Our robot trails an optical tether, 0.9 mm thick, from a spool on its back. The tether leaves through an eyelet in a sliding plastic guide. We need that eyelet.

- The guide is an acetal block, 18 mm thick from front to back, with a 12 mm through hole. The eyelet is held in this hole.
- In front of the block is the spool. The tether arrives from there at up to 8 degrees off the hole's axis.
- Behind the block the tether may run off in any direction, up to 90 degrees from the axis, as the robot turns.
- The tether must never bend tighter than a 30 mm radius.
- It runs at up to 3 m/s under up to 4 N, often wet and gritty.

300 a year.

The 30 mm bend radius sets the whole shape. Behind the block I turn a bell whose inside curves at 30 mm through a full 90 degrees. With an 8 mm throat, that makes the bell 70 mm across and 26 mm long. Toward the spool the bore flares on the same radius by 15 degrees, nearly twice the 8 it needs.

Everything is round, so it is a turned piece. I choose 6061 because it is light on a moving guide and can be hard anodised. A running tether with grit on it would soon saw a groove into bare aluminium. The bell is tumbled smooth before the coating.

The bell's wall is 2 mm thick in the middle of its curve, which keeps the weight down. It thickens to about 4 mm at the rim and at the collar.

The shank is turned first, 12.08 mm across and 18 mm long, for a press fit through the whole block. A chamfer of 0.4 mm starts it, and a 17 mm collar stops it against the block's rear face.

The part in CadQuery (millimetres):

```python
"""Fibre trumpet. The tether bends at radius 30 in it: by up to 15 degrees toward the spool (it needs 8), and by up to 90 any way over the bell."""

import math
import cadquery as cq

LEAD_IN = 0.4
GUIDE_W = 18
FIBRE_BEND_R = 30
TRUMPET_BORE = 8
TRUMPET_SHANK = 12


def polar(radius, degrees):
    return radius * math.cos(math.radians(degrees)), radius * math.sin(math.radians(degrees))


def shifted(points, by):
    return [(x + by[0], y + by[1]) for x, y in points]


bend, wall, shank = FIBRE_BEND_R, 2, TRUMPET_SHANK / 2 + 0.04
rim, bell, throat = TRUMPET_BORE / 2 + bend, -4, -GUIDE_W + bend * math.sin(math.radians(15))
on_arc = lambda radius, degrees, z: shifted([polar(radius, degrees)], (rim, z))[0]
mouth, root, back = on_arc(bend, 195, throat), on_arc(bend - wall, 155, bell), on_arc(bend - wall, 112, bell)
trumpet = (
    cq.Workplane("XZ")
    .moveTo(*mouth)
    .threePointArc(on_arc(bend, 187.5, throat), on_arc(bend, 180, throat))
    .lineTo(*on_arc(bend, 180, bell))
    .threePointArc(on_arc(bend, 135, bell), (rim, bell + bend))
    .threePointArc(on_arc(1, 45, bell + bend - 1), (rim + 1, bell + bend - 1))
    .lineTo(rim + 1, back[1])
    .lineTo(*back)
    .threePointArc(on_arc(bend - wall, 133.5, bell), root)
    .lineTo(root[0], 0)
    .lineTo(shank, 0)
    .lineTo(shank, LEAD_IN - GUIDE_W)
    .lineTo(shank - LEAD_IN, -GUIDE_W)
    .close()
    .revolve(360, (0, 0, 0), (0, 1, 0))
)

result = trumpet
```
